- Double-acting piston of a compact gripper cylinder, bore 40, stroke 8.29. We need 800 a year.
- Heights are from the cylinder floor, on which it rests when closed.
- The bore keeps its diameter only up to 17, and the seal must not pass that. Seal: 40 x 31 x 3.25.
- Opening air enters through a 2.5 hole in the wall, centred at 3.
- Rod: 9.96 diameter, end face at 8.5, fixed by an M5 x 12 cap screw from below with a 10 x 1 sealing washer. The rod is guided elsewhere.
- The forward stop is a bushing face at 19.29, 17 across.
- Two nested springs press on it with 127 to 187 N. Outside diameter 27.5, innermost bore 17.6; 24.5 long when closed, with their far seat at 26.5.
- Pressure up to 8 bar on either side, air sometimes damp.

The springs need their seat at 2 mm, almost at the bottom of the piston, so the floor beneath them is thin. That decides the material. I turn it from stainless 303, which machines well and needs no coating in damp air, and mill the spring pocket.

The floor is 1.6 mm thick. At 8 bar and full stroke about 1010 N of air and spring force hangs outside the hub, or 19 N per mm of its edge. Over the 5.6 mm pocket that bends the floor to about 125 MPa, provided the deep rim keeps it from tilting.

The rim is 39.6 mm across, so only the seal touches the bore. The seal groove ends at 8.5 mm and reaches 16.8 mm at full stroke, short of the limit. Below the rim a 37 mm skirt and a 0.4 mm relief let opening air underneath.

The 17 mm hub is 11 mm high and forms both stops. It centres the rod in a 2.5 mm deep pilot and takes the screw head and washer in a counterbore, with the head 0.3 mm inside its underside.

The part in build123d (millimetres):

```python
"""Piston."""

from math import radians, tan
from build123d import *

EDGE = 0.3
LEAD = 0.3
M5_CLEAR = 5.5
DRILL_POINT = 140
BORE = 40
PISTON, PISTON_RIM, PISTON_LENGTH = BORE - 0.4, 10, 11  # the rod carries it clear of the bore, which only the seal touches
STOP_HIGH, SKIRT, SKIRT_HIGH = 0.4, 37, 3.5  # lets the opening air under the piston
SEAL_ROOT = 31
SEAL_AT = 5
SEAL_GROOVE = 3.5
HUB, SPRING_SEAT, PISTON_SEAT_AT = 17, 28.2, 2
PISTON_BORE, PISTON_SINK, ROD_PILOT = 10.5, 6.3, 2.5
ROD = 10
DOWN = (Align.CENTER, Align.CENTER, Align.MAX)


def point(d):
    """Length of a drill's point."""
    return d / 2 / tan(radians(DRILL_POINT / 2))


def facing(origin, way):
    """A place on a face that looks this way; holes go in against it."""
    return Plane(origin, z_dir=way).location


def hole(d, depth, lead=0.0, pointed=False):
    """Cuts a hole at the current locations, with a lead-in chamfer and the drill's point if asked."""
    Cylinder(d / 2, depth, align=DOWN, mode=Mode.SUBTRACT)
    if lead:
        Cone(d / 2, d / 2 + lead, lead, align=DOWN, mode=Mode.SUBTRACT)
    if pointed:
        with Locations((0, 0, -depth)):
            Cone(0, d / 2, point(d), align=DOWN, mode=Mode.SUBTRACT)


def half_section(corners):
    """The sketch of a turned piece, from (diameter, z) corners."""
    with BuildSketch(Plane.XZ) as section:
        with BuildLine():
            Polyline([(d / 2, z) for d, z in corners], close=True)
        make_face()
    return section.sketch


with BuildPart() as piston:
    revolve(half_section([
        (0, 0), (HUB, 0), (HUB + 2 * STOP_HIGH, STOP_HIGH), (SKIRT - 2 * EDGE, STOP_HIGH), (SKIRT, STOP_HIGH + EDGE), (SKIRT, SKIRT_HIGH),
        (PISTON - 2 * EDGE, SKIRT_HIGH), (PISTON, SKIRT_HIGH + EDGE), (PISTON, PISTON_RIM - EDGE), (PISTON - 2 * EDGE, PISTON_RIM),
        (HUB, PISTON_RIM), (HUB, PISTON_LENGTH), (0, PISTON_LENGTH)]), Axis.Z)
    with BuildSketch(Plane.XY.offset(SEAL_AT)):
        Circle(BORE / 2)
        Circle(SEAL_ROOT / 2, mode=Mode.SUBTRACT)
    extrude(amount=SEAL_GROOVE, mode=Mode.SUBTRACT)
    with BuildSketch(Plane.XY.offset(PISTON_SEAT_AT)):
        Circle(SPRING_SEAT / 2)
        Circle(HUB / 2, mode=Mode.SUBTRACT)
    extrude(amount=PISTON_LENGTH, mode=Mode.SUBTRACT)
    with Locations((0, 0, PISTON_LENGTH)):
        hole(ROD, ROD_PILOT, LEAD)
        hole(M5_CLEAR, PISTON_LENGTH)
    with Locations(facing((0, 0, 0), (0, 0, -1))):
        hole(PISTON_BORE, PISTON_SINK, LEAD)

result = piston.part
```
